- Holds the lower end of a wafer robot's upright lift screw and takes all its axial force: 450 N at peak, up or down.
- Datum: the screw's axis, with z = 0 at the screw's shoulder.
- Bearings: an angular contact pair, 26 mm outside, from z = 0 down to -16. A locknut 18 mm across turns directly under them.
- A 5 mm cover plate clamps the outer rings from above with four M3 screws at x, y = ±13.5 mm. Each ring may be 0.25 mm under width and must still be clamped.
- Wall: a machined upright strip, 38 mm wide, at x = 38.5 mm. M3 threads at y = ±12, z = 5 and 13.5.
- A belt pulley starts at z = -23.5. The carriage comes down to z = 22, and its nut, 24 mm across, to z = 14.
- Clean, dry air. 200 a year.

The force acts 38.5 mm from the wall, so 450 N makes 17 N m. I mill an L-shaped bracket from 6061 bar, 36 mm wide: a 17.4 mm thick arm and an 8 mm foot that stands 37 mm tall. The tall foot gives the screws leverage. In the worse case, with the screw pushed up, the lower two screws each see about 540 N, which an M3 carries.

The 26 mm seat is bored from above, 15.4 mm deep for 16 mm of bearings. The cover therefore stands 0.6 mm open and still clamps if both rings are 0.25 mm narrow. Below the seat, a 2 mm lip with a 21 mm hole holds the outer ring and lets the 18 mm locknut turn.

The cover's threads are 10 mm deep. The foot's holes lie above the arm, where a driver reaches them before the cover goes on, and are drilled in a third set-up.

The part in CadQuery (millimetres):

```python
"""Thrust block. Here z = 0 is its underside, 18 mm below the screw's shoulder; x and y are zero on the screw's axis."""

import cadquery as cq


def corners(x, y, centre=(0, 0)):
    return [(centre[0] + i * x, centre[1] + j * y) for i in (-1, 1) for j in (-1, 1)]


def both_sides(points):
    return [(x, side * y) for x, y in points for side in (1, -1)]


PITCH = {2: 0.4, 2.5: 0.45, 3: 0.5, 4: 0.7, 5: 0.8, 8: 1.25}
TAP_DRILL = {2: 1.6, 2.5: 2.05, 3: 2.5, 4: 3.3, 5: 4.2, 8: 6.8}
CLEARANCE = {2: 2.4, 2.5: 2.9, 3: 3.4, 4: 4.5, 5: 5.5, 6: 6.6}
RUN_OUT = 2  # pitches drilled below a blind thread
NIP = 0.6  # stays open under a cap, so that it still clamps a matched pair whose rings are each 0.25 under width
LEAD_IN = 0.3
DEPTH = 214
WEB = 7
SCREW_X = 62
SCREW_Z = 45
B7000 = (10, 26, 8)
STRIP_DEEP = 0.5
STRIP_X = DEPTH / 2 - WEB + STRIP_DEEP
BRACKET_W, BRACKET_FOOT, BRACKET_REACH = 36, 8, STRIP_X - SCREW_X
THRUST_SEAT = 2 * B7000[2] - NIP
THRUST_TALL = 37
THRUST_LIP = 21
THRUST_THREAD = 10
THRUST_H = THRUST_SEAT + 2
THRUST_Z = SCREW_Z - NIP - THRUST_H
THRUST_CAP_HOLES = corners(13.5, 13.5)
THRUST_BOLTS = both_sides([(50, 12), (58.5, 12)])

top = cq.Workplane("XY", origin=(0, 0, THRUST_H))
back = cq.Workplane("YZ", origin=(BRACKET_REACH, 0, 0))

foot = cq.Workplane("XY", origin=(BRACKET_REACH - BRACKET_FOOT, 0, 0)).box(
    BRACKET_FOOT, BRACKET_W, THRUST_TALL, centered=(False, True, False)
)

block = (
    cq.Workplane("XY", origin=(-BRACKET_W / 2, 0, 0))
    .box(BRACKET_REACH + BRACKET_W / 2, BRACKET_W, THRUST_H, centered=(False, True, False))
    .union(foot)
    .copyWorkplane(top)
    .pushPoints([(0, 0)])
    .cboreHole(THRUST_LIP, B7000[1], THRUST_SEAT)
    .edges(cq.selectors.NearestToPointSelector((0, 0, THRUST_H)))
    .chamfer(LEAD_IN)
    .copyWorkplane(top)
    .pushPoints(THRUST_CAP_HOLES)
    .cboreHole(TAP_DRILL[3], 3, THRUST_THREAD, depth=THRUST_THREAD + RUN_OUT * PITCH[3])
    .copyWorkplane(back)
    .pushPoints([(y, z - THRUST_Z) for z, y in THRUST_BOLTS])
    .hole(CLEARANCE[3], BRACKET_FOOT)
)

result = block
```
